Design the tube between a welding robot's elbow and wrist. Datum is the root face, and the wrist face is 748 mm from it.

- Root: a 173 mm flange with a 134 mm pilot 3 mm high, twelve M5 threads on a 161 mm circle and a 4 mm pin on that circle, midway between two threads and in line with the two shafts.
- Wrist: a 108 mm pilot 3.5 mm high, four M6 screws at ±47, ±47 mm and a 4 mm pin at (51, 40), seen from the wrist with the root pin to the right.
- Inside: two 15 mm shafts at 41 mm each side of the centre, turning fast. A 112 x 30 mm support for them sits 163 to 173 mm from the root.
- Each shaft has a set screw 20 mm short of the wrist face, to be reached from outside.

A ring of 152 mm bore must pass over the tube from the wrist end up to the flange.

A hard stop bends the root with 930 N·m. The elbow carries the weight. Spatter outside, 100 a year.

The two shafts need width in one direction and the wrist bolts need corners, so the tube starts round, 140 mm at the root, and ends as a 118 mm rounded square. Only a casting makes that change cheaply. It is A356 in the T6 temper, sand-cast round one long core and machined only at its ends and the access holes. The flange's raw cast back is too uneven for the heads of the twelve M5 screws, so each seat is spot-faced 9.5 mm across and 0.5 mm deep. This is done from the root side, with a bar that goes through the screw's hole and takes its blade behind the flange.

The wall goes from about 6.5 mm at the root to 5 mm near the wrist. At the root, 930 N·m gives 930,000 x 70 / 6.1 x 10⁶ = 11 MPa, far below yield, so casting and stiffness set the wall.

The square's corners have a 20 mm radius. Across them it measures 150 mm, and the 152 mm ring passes; a 15 mm radius would make it 154 mm.

Near the wrist the core is bored out to 105 mm, which leaves 4 mm beside the shafts. Two 10 mm side holes reach the set screws. Left open, they would let spatter fly in onto the turning shafts, so each is closed with a headed push-in plug of heat-resistant silicone once its set screw is tight. The plug's stem is no longer than 6 mm, as the wall there is 6.5 mm. Pilots centre both ends, and pin holes fix their angle.

The part in CadQuery (millimetres):

```python
"""Forearm. X runs along the tube's centre line, from the elbow's pivot toward the wrist; the root face, the brief's datum, is at X = 224, and the wrist face at X = 972."""

import cadquery as cq

FOREARM = 1080  # from the elbow's pivot to the wrist's, along the tube

CLEAR_M5 = 5.5
M6, M6_PITCH, M6_TAP_DRILL = 6, 1, 5
LEAD_IN = 0.8
RUN_OUT = 3  # pitches drilled past a blind thread
PIN_D, PIN_DEPTH = 4, 6  # a locating pin, and how far it enters each piece

DRUM_D = 173
DRUM_BOLTS = 161
ROOT_X = 224
WRIST_X = FOREARM - 108
TUBE_OUT = [(ROOT_X + 8, 70, 68), (330, 68, 62), (885, 58, 34), (915, 58, 32), (938, 59, 20), (WRIST_X, 59, 20)]  # x, half width, corner radius; the 152 mm ring passes over the corners
TUBE_IN = [(ROOT_X - 50, 65, 63), (330, 61, 56), (885, 53, 30), (945, 53, 30), (958, 51, 28), (WRIST_X + 60, 51, 28)]  # 4 mm or more from the shafts and their support, once the wrist end is bored
ROOT_PILOT, WRIST_PILOT, SHAFT_ROOM = 134, 108, 105
PILOT_DEPTH = 4
SET_SCREW_X = WRIST_X - 20
WRIST_SPOTS = [(u, v) for u in (-47, 47) for v in (-47, 47)]
ROOT_PIN = (DRUM_BOLTS / 2, 0)
WRIST_PIN = (51, 40)


def section(x, h, r):
    """A rounded square across X, of half width h and corner radius r."""
    return (
        cq.Workplane("YZ", origin=(x, 0, 0))
        .moveTo(r - h, -h)
        .lineTo(h - r, -h)
        .tangentArcPoint((h, r - h), relative=False)
        .lineTo(h, h - r)
        .tangentArcPoint((h - r, h), relative=False)
        .lineTo(r - h, h)
        .tangentArcPoint((-h, h - r), relative=False)
        .lineTo(-h, r - h)
        .tangentArcPoint((r - h, -h), relative=False)
        .close()
        .val()
    )


def tube(rows):
    return cq.Workplane(obj=cq.Solid.makeLoft([section(*row) for row in rows], True))


def pilot(d, x, way):
    """A pilot recess with a lead-in, from the face at x into the part; way is 1 toward +X and -1 toward -X."""
    r = d / 2
    return (
        cq.Workplane("XY")
        .polyline([
            (x, 0),
            (x, r + LEAD_IN),
            (x + way * LEAD_IN, r),
            (x + way * PILOT_DEPTH, r),
            (x + way * PILOT_DEPTH, 0),
        ])
        .close()
        .revolve(360, (0, 0, 0), (1, 0, 0))
    )


# Root flange
flange = (
    cq.Workplane("XY")
    .polyline([
        (ROOT_X, 0),
        (ROOT_X, DRUM_D / 2),
        (ROOT_X + 10, DRUM_D / 2),
        (ROOT_X + 10, 74),
        (ROOT_X + 20, 66),
        (ROOT_X + 20, 0),
    ])
    .close()
    .revolve(360, (0, 0, 0), (1, 0, 0))
    .edges("%CIRCLE")
    .edges(cq.selectors.RadiusNthSelector(1))
    .fillet(3)
)

forearm = tube(TUBE_OUT).union(flange).cut(tube(TUBE_IN))

root = cq.Workplane("YZ", origin=(ROOT_X, 0, 0))
wrist = cq.Workplane("YZ", origin=(WRIST_X, 0, 0))

# Pilots and shaft clearance
forearm = (
    forearm
    .cut(pilot(ROOT_PILOT, ROOT_X, 1))
    .cut(pilot(WRIST_PILOT, WRIST_X, -1))
    .cut(wrist.circle(SHAFT_ROOM / 2).extrude(-28))
)

# Screw seats: spot-faced through the holes, 0.5 mm into the flange's cast back
screw_seats = (
    cq.Workplane("YZ", origin=(ROOT_X + 9.5, 0, 0))
    .polarArray(DRUM_BOLTS / 2, 15, 360, 12)
    .circle(9.5 / 2)
    .extrude(1.5)
)
forearm = forearm.cut(screw_seats)

# Flange holes and root pin hole
forearm = (
    forearm
    .cut(root.polarArray(DRUM_BOLTS / 2, 15, 360, 12).circle(CLEAR_M5 / 2).extrude(14))
    .cut(root.pushPoints([ROOT_PIN]).circle(PIN_D / 2).extrude(11))
)

# Wrist threads and wrist pin hole
forearm = (
    forearm
    .cut(wrist.pushPoints(WRIST_SPOTS).circle(M6_TAP_DRILL / 2).extrude(-14 - RUN_OUT * M6_PITCH))
    .cut(wrist.pushPoints(WRIST_SPOTS).circle(M6 / 2).extrude(-14))
    .cut(wrist.pushPoints([WRIST_PIN]).circle(PIN_D / 2).extrude(-PIN_DEPTH - 1))
)

# Set screw access: closed with silicone plugs, whose stems are 6 mm at most
set_screw_access = (
    cq.Workplane("XZ", origin=(SET_SCREW_X, 0, 0))
    .circle(10 / 2)
    .extrude(TUBE_OUT[-1][1] + 1, both=True)
)
forearm = forearm.cut(set_screw_access)

result = forearm
```
